- First piece of a robot's rolling forearm: joins the roll reducer to the forearm tube.
- Datum: reducer's output face on the roll axis, z toward the wrist.
- Output: 80 mm across, eight M5 threads on 62, hole for a 5 mm pin at radius 31. The reducer's 92 mm case ends at z −8.
- Fixed barrel behind: 147 mm across, ends at z −16. A lug on it has a 6 mm gauge-pin hole, 83 mm below the axis.
- Tube: seats at z 66 with a 100 mm spigot 5 mm long, eight M6 screws on 120 that reach 14.4 mm in, and a 5 mm pin at radius 60. This pin and the output's stand straight above the axis, each midway between two screws.
- A fixed 22 mm cable guide comes through the middle to z 9.
- Bending about 115 N m at rest (estimate), twist 127 N m at peak. Every gram counts.
- 400 yearly, no metal dies.

The two bolt circles differ, 62 and 120 mm, and lie 66 mm apart. A drum with a web near one end joins them with little metal. It is cast in A356 for its weight, round one core, and turned at both ends.

The web is 12 mm thick and lies on the reducer's output. In bending, the most loaded of its eight screws takes about 4 × 115 / (8 × 0.062) = 930 N. An 80 mm recess, 4 mm deep, centres it, and a 40 mm hole clears the cable guide all round.

At the front the drum is 136 mm outside and 100 mm inside. That 18 mm wall is there for the M6 threads, which keep 7 mm of metal inside them and 5 mm outside. They are 17 mm deep, since aluminium wants a long thread. The bore takes the tube's spigot. The threads' holes end 20.5 mm in, but the web lies 54 mm in, and a wall of full thickness all the way would be too heavy. So the core widens the bore to 120 mm from z 12 to z 42, 3.5 mm short of the holes, with corners rounded to 5 mm. That leaves over 8 mm of wall and saves π × (60² − 50²) × 30 = 104 000 mm³. The rounded corners take back 4000 of these, so the drum is about 0.27 kg lighter than with a plain bore, and weighs 1.5 kg.

The rear rim grows to 147 mm to match the barrel and runs 1 mm from it. A lug below has the second gauge-pin hole.

The model, in FreeCAD:

```python
"""Forearm drum. z runs along the roll axis (J4) toward the wrist, with the reducer's output face at z 231; x points up."""

import math
import FreeCAD as App
import Part
from FreeCAD import Vector

DRAFT = 1.2
LEAD_IN = 0.5
EDGE = 0.5  # machined edges that a hand meets are broken so much
PRESS = 0.02
PITCH = {3: 0.5, 4: 0.7, 5: 0.8, 6: 1, 8: 1.25, 10: 1, 12: 1.75, 16: 2, 20: 1.5}  # M10 and M20 are fine threads
CLEAR = {3: 3.4, 4: 4.5, 5: 5.5, 6: 6.6, 8: 9, 12: 13.5, 16: 18}
ZERO_PIN = 6


def ring(circle, count, first=0.0):
    return at_angles(circle, [first + 360 * k / count for k in range(count)])


def at_angles(circle, angles):
    return [(circle / 2 * math.cos(math.radians(a)), circle / 2 * math.sin(math.radians(a))) for a in angles]


def facing(origin, turn):
    return App.Placement(Vector(*origin), turn)


# Like holes in a face whose z points out of the work: face, spots, diameter, depth, pilot (diameter, depth) if blind
def tapped(face, spots, size, depth):
    return face, spots, size, depth, (round(size - PITCH[size] + 0.001, 1), depth + 2 * PITCH[size])


def cleared(face, spots, size, depth):
    return face, spots, CLEAR[size], depth, None


def reamed(face, spots, d, depth, blind=True):
    return face, spots, d, depth, (round(d - 0.2, 1), depth + 0.52) if blind else None


def dowelled(face, spots, d, depth, blind=True):
    """The hole that a dowel is pressed into."""
    return reamed(face, spots, d - PRESS, depth, blind)


Z = App.Rotation()
NZ = App.Rotation(Vector(1, 0, 0), 180)
CENTRE = [(0, 0)]
H25_FLANGE = 110
H25_OUT = 80
H25_OUT_Z = 46
H25_OUT_CIRCLE = 62
OUTPUT_PILOT = 4
BARREL_R = 72
J4_SEAT_X = -185
LUG_W, LUG_R, J4_ZERO_R, ZERO_LUG_T = 30, 92, 83, 11  # zero lugs under J4
DRUM_Z, DRUM_D, DRUM_BORE, DRUM_WEB = (216, 297), 138, 100, 12
J4_OUTPUT_Z = -J4_SEAT_X + H25_OUT_Z
# The core widens the bore between the web and the tube's threads, where no thick wall is needed: (radius, z[, corner radius])
DRUM_ROOM = [(0, J4_OUTPUT_Z + DRUM_WEB), (60, J4_OUTPUT_Z + DRUM_WEB, 5), (60, J4_OUTPUT_Z + 42, 5), (0, J4_OUTPUT_Z + 42)]
TUBE_CIRCLE = 120
TUBE_ANGLES = [22.5 + 45 * k for k in range(8)]
# Stepped round seats in a face whose z points out of the work: (diameter, depth[, lead-in]) from the mouth inward
DRUM_BORES = [(facing((0, 0, DRUM_Z[0]), NZ), [(H25_FLANGE + 4, J4_OUTPUT_Z - DRUM_Z[0] - OUTPUT_PILOT),
                                               (H25_OUT, J4_OUTPUT_Z - DRUM_Z[0], LEAD_IN),
                                               (40, J4_OUTPUT_Z - DRUM_Z[0] + DRUM_WEB)]),
              (facing((0, 0, DRUM_Z[1]), Z), [(DRUM_BORE, DRUM_Z[1] - J4_OUTPUT_Z - DRUM_WEB, LEAD_IN)])]
DRUM_HOLES = {"output": cleared(facing((0, 0, J4_OUTPUT_Z + DRUM_WEB), Z), ring(H25_OUT_CIRCLE, 8, 22.5), 5, DRUM_WEB),
              "dowel": dowelled(facing((0, 0, J4_OUTPUT_Z + DRUM_WEB), Z), [(H25_OUT_CIRCLE / 2, 0)], 5, DRUM_WEB, False),
              "tube": tapped(facing((0, 0, DRUM_Z[1]), Z), at_angles(TUBE_CIRCLE, TUBE_ANGLES), 6, 17),
              "tube dowel": dowelled(facing((0, 0, DRUM_Z[1]), Z), [(TUBE_CIRCLE / 2, 0)], 5, 9),
              "zero": reamed(facing((-J4_ZERO_R, 0, DRUM_Z[0]), NZ), CENTRE, ZERO_PIN, ZERO_LUG_T, False)}


def figure(points):
    """A closed wire through points (x, y[, corner radius])."""
    spots, count, stops = [Vector(p[0], p[1], 0) for p in points], len(points), []
    for k, point in enumerate(points):
        here = spots[k]
        if len(point) < 3:
            stops.append((here, None, here))
            continue
        a, b = (spots[k - 1] - here).normalize(), (spots[(k + 1) % count] - here).normalize()
        half = a.getAngle(b) / 2
        reach = point[2] / math.tan(half)
        middle = here + (a + b).normalize() * (point[2] / math.sin(half) - point[2])
        stops.append((here + a * reach, middle, here + b * reach))
    edges = []
    for k, (start, middle, end) in enumerate(stops):
        if middle is not None:
            edges.append(Part.Arc(start, middle, end).toShape())
        edges.append(Part.LineSegment(end, stops[(k + 1) % count][0]).toShape())
    return Part.Wire(edges)


def oblong(x0, x1, y0, y1, r):
    return figure([(x0, y0, r), (x1, y0, r), (x1, y1, r), (x0, y1, r)])


def spun(outline):
    """The solid that an outline (radius, z[, corner radius]) sweeps about the z axis."""
    face = Part.Face(figure(outline))
    face.rotate(Vector(0, 0, 0), Vector(1, 0, 0), 90)
    return face.revolve(Vector(0, 0, 0), Vector(0, 0, 1), 360)


def hole_outline(d, depth, pilot):
    """Half the section of one hole, from its mouth at z = 0 down."""
    points = [(0, 0), (d / 2, 0), (d / 2, -depth)]
    if not pilot:
        return points + [(0, -depth)]
    r, deep = pilot[0] / 2, pilot[1]
    return points + [(r, -depth), (r, -deep), (0, -deep - 0.6 * r)]


def drill(part, patterns):
    """Cuts patterns of holes in the part."""
    tools = []
    for face, spots, d, depth, pilot in patterns:
        one = spun(hole_outline(d, depth, pilot))
        for x, y in spots:
            place = face * App.Placement(Vector(x, y, 0), App.Rotation())
            tools.append(one.transformed(place.toMatrix()))
    return part.cut(tools)


def bore(part, seats):
    """Cuts stepped seats in the part."""
    for face, steps in seats:
        points, top = [(0, 0)], 0
        for d, deep, *lead in steps:
            points += [(d / 2 + lead[0], -top), (d / 2, -top - lead[0])] if lead else [(d / 2, -top)]
            points.append((d / 2, -deep))
            top = deep
        part = part.cut(spun([*points, (0, -top)]).transformed(face.toMatrix()))
    return part


def broken(solid):
    """The solid with the edges of its end faces chamfered."""
    edges = [e for e in solid.Edges if min(abs(e.CenterOfMass.z - z) for z in DRUM_Z) < 1e-4]
    return solid.makeChamfer(EDGE, edges)


def drum_bodies():
    """The drum and its zero lug."""
    rear, front, r = DRUM_Z[0], DRUM_Z[1], DRUM_D / 2
    body = spun([(0, rear), (BARREL_R + 1.5, rear), (BARREL_R + 1.2, rear + 12, 1), (r + 0.5, rear + 15, 2), (r - 1, front), (0, front)])
    inset = ZERO_LUG_T * math.tan(math.radians(DRAFT))
    low = oblong(-LUG_R, -60, -LUG_W / 2, LUG_W / 2, 4)
    high = oblong(-LUG_R + inset, -60 - inset, -LUG_W / 2 + inset, LUG_W / 2 - inset, 4 - inset)
    low.translate(Vector(0, 0, rear))
    high.translate(Vector(0, 0, rear + ZERO_LUG_T))
    return body, Part.makeLoft([low, high], True, True)


body, lug = [broken(solid) for solid in drum_bodies()]
drum = body.fuse(lug).removeSplitter()
drum = bore(drum, DRUM_BORES)
drum = drum.cut(spun(DRUM_ROOM))
drum = drill(drum, DRUM_HOLES.values())

result = drum.removeSplitter()
Part.show(result)
```
